A friction clamp links the moving plate of a cryogenic stage to its drive rod. It must carry the plate along on slow strokes and slip on fast ones. Origin: rod axis, clamp's middle at mid travel; x along the rod, y back, z up, mm.

- Rod: 1.0 wide (y), 1.6 high. It may wander 20 µm sideways.
- Slip force: 4.5 N or more at a friction of 0.2.
- Squeezed by a spring, 2.5 outside diameter, set to 3.4 N on an M1.6 screw entering from the back at z −2.1.
- Bonded under the plate at z 3, between a bar's face at y −1.77 and a keel's face at y 1.8. The keel starts at x −1.2.
- The clamp moves ±1.5. Fixed: floor at z −3.5, faces across the rod at x −3.8 and 3.5, and a rib from x −3.8 to −2.9 behind y 1.6, up to z 2.5.
- Vacuum, 2 K, 30 T; 300 a year.

The spring alone would give 2 × 0.2 × 3.4 = 1.4 N, so the clamp needs leverage. Two levers hang from a 2 thick roof on hinges centred 0.8 above the rod, with the screw 2.9 below the hinges. The pinch becomes 3.4 × 2.9/0.8 = 12.3 N and the grip 4.9 N.

The hinges are 0.1 thick and 0.4 long. They let both levers swing together after a wandering rod. Each carries 12.3 − 3.4 = 8.9 N sideways, or about 300 MPa in bending. A rod 20 µm aside tilts the levers, and one jaw then bears only on its land's upper edge, 0.6 below the hinge's middle. The squeeze there rises to 3.4 × 2.9/0.6 = 16.4 N, or about 430 MPa in the hinge, and the swing puts on a further 4.6 N, 0.8 below the hinge's top, which adds about 610 MPa. Titanium grade 5 yields at about 830, so the hinges as drawn miss the 20 µm. The lands must come down from 0.4 to 0.1 high. The sum is then about 325 + 470 = 795 MPa, which grade 5 bears, but the hinges have little to spare.

The jaws are upright lands 0.4 high, so the plate's weight slips past the rod. The front lever ends in a 1.7 thick boss with the thread; the back one has a clearance hole.

Length is 3.6, which leaves 0.2 to the fixed face at x 3.5 at full travel. A corner of the roof is notched to pass the rib. The profile is wire cut, then the jaws are lapped and coated.

The part in OpenSCAD (millimetres):

```openscad
// Clamp. The origin is on the rod's axis.

$fn = 96;

SIDE = 16;
BASE_H = 8.5;
GAP = 0.5;
PLATE_Z = BASE_H + GAP;
HALF = SIDE / 2;
TRAVEL = 3;
ROOM = 0.2;
THREAD_D = 1.6;
CLEAR_D = 1.8;
BAR_W = 3;
BAR_Y = -2.65;
ROW_Y = 5.2;
ROW_GAP = 1;
RACE_T = 1.3;
RACE_IN = ROW_Y - ROW_GAP / 2 - RACE_T;
DRIVE_Y = 0.6;
DRIVE_Z = 6;
STACK_L = 5;
INSULATOR_T = 0.5;
FLANGE_T = 2.4;
NEST_L = 1;
YOKE_T = 0.6;
ROD_W = 1;
ANCHOR_X = HALF - FLANGE_T;
FRAME_L = STACK_L + 2 * INSULATOR_T + ROOM - NEST_L;
YOKE_X = ANCHOR_X - FRAME_L - YOKE_T;
KEEL_L = 9;
KEEL_T = 1;
KEEL_X = ANCHOR_X - TRAVEL / 2 - KEEL_L;
KEEL_Y = RACE_IN - KEEL_T;
CLAMP_L = 3.6;
ROOF_T = 2;
BOSS_T = 1.7;
BOSS_BACK = 1.5;
BOSS_DROP = 0.95;
SCREW_DROP = 2.1;
SCREW_EDGE = 1.25;
HINGE_T = 0.1;
HINGE_L = 0.4;
LEVER_T = 0.5;
LAND_T = 0.1;
LAND_H = 0.4;
CLAMP_X = YOKE_X - ROOM - (TRAVEL + CLAMP_L) / 2;
LEVER_BACK = ROD_W / 2 + LAND_T + LEVER_T;
ROOF_NOTCH = [KEEL_X - CLAMP_X, LEVER_BACK + ROOM];  // its inner corner; clears the end wall's rib
eps = 0.01;

// Evenly spaced places about a middle.
function row(count, pitch, middle = 0) =
    [for (i = [0 : count - 1]) middle + (i - (count - 1) / 2) * pitch];

// Points mirrored to the other side of the rod, in reverse order.
function across(points) =
    [for (i = [len(points) - 1 : -1 : 0]) [-points[i][0], points[i][1]]];

// Outline (y, z) about the rod's axis, with the jaws so far apart.
module clamp_outline(opening) {
    jaw = opening / 2;
    top = PLATE_Z - DRIVE_Z;
    bottom = -SCREW_DROP - SCREW_EDGE;
    boss = BOSS_T - BOSS_BACK;
    front = BAR_Y + BAR_W / 2 - DRIVE_Y;
    back = KEEL_Y - DRIVE_Y;
    roof = top - ROOF_T;
    inner = LEVER_BACK - LEVER_T;
    outer = LEVER_BACK;
    neck = roof - HINGE_L;
    hinge = row(2, HINGE_T, outer - LEVER_T / 2);
    hinge_in = hinge[0];
    hinge_out = hinge[1];

    outside = [[hinge_out, roof], [hinge_out, neck], [outer, neck]];
    inside = [
        [inner, -LAND_H / 2], [jaw, -LAND_H / 2], [jaw, LAND_H / 2], [inner, LAND_H / 2],
        [inner, neck], [hinge_in, neck], [hinge_in, roof]
    ];
    tail = [
        [-inner, -BOSS_DROP], [boss, -BOSS_DROP], [boss, bottom],
        [-BOSS_BACK, bottom], [-BOSS_BACK, -BOSS_DROP], [-outer, -BOSS_DROP]
    ];
    back_lever = concat(outside, [[outer, bottom], [inner, bottom]], inside);
    front_lever = concat(across(inside), tail, across(outside));

    polygon(concat(
        [[front, roof], [front, top], [back, top], [back, roof]],
        back_lever,
        front_lever
    ));
}

module clamp() {
    difference() {
        rotate([90, 0, 90])
            linear_extrude(CLAMP_L, center = true)
                clamp_outline(ROD_W);

        // Roof notch
        translate([ROOF_NOTCH[0] - CLAMP_L, ROOF_NOTCH[1], 0])
            cube([CLAMP_L, CLAMP_L, PLATE_Z]);

        // Threaded hole in the boss
        translate([0, -BOSS_BACK - eps, -SCREW_DROP])
            rotate([-90, 0, 0])
                cylinder(h = BOSS_T + 2 * eps, d = THREAD_D);

        // Clearance hole in the back lever
        translate([0, LEVER_BACK + eps, -SCREW_DROP])
            rotate([90, 0, 0])
                cylinder(h = LEVER_T + 2 * eps, d = CLEAR_D);
    }
}

clamp();
```
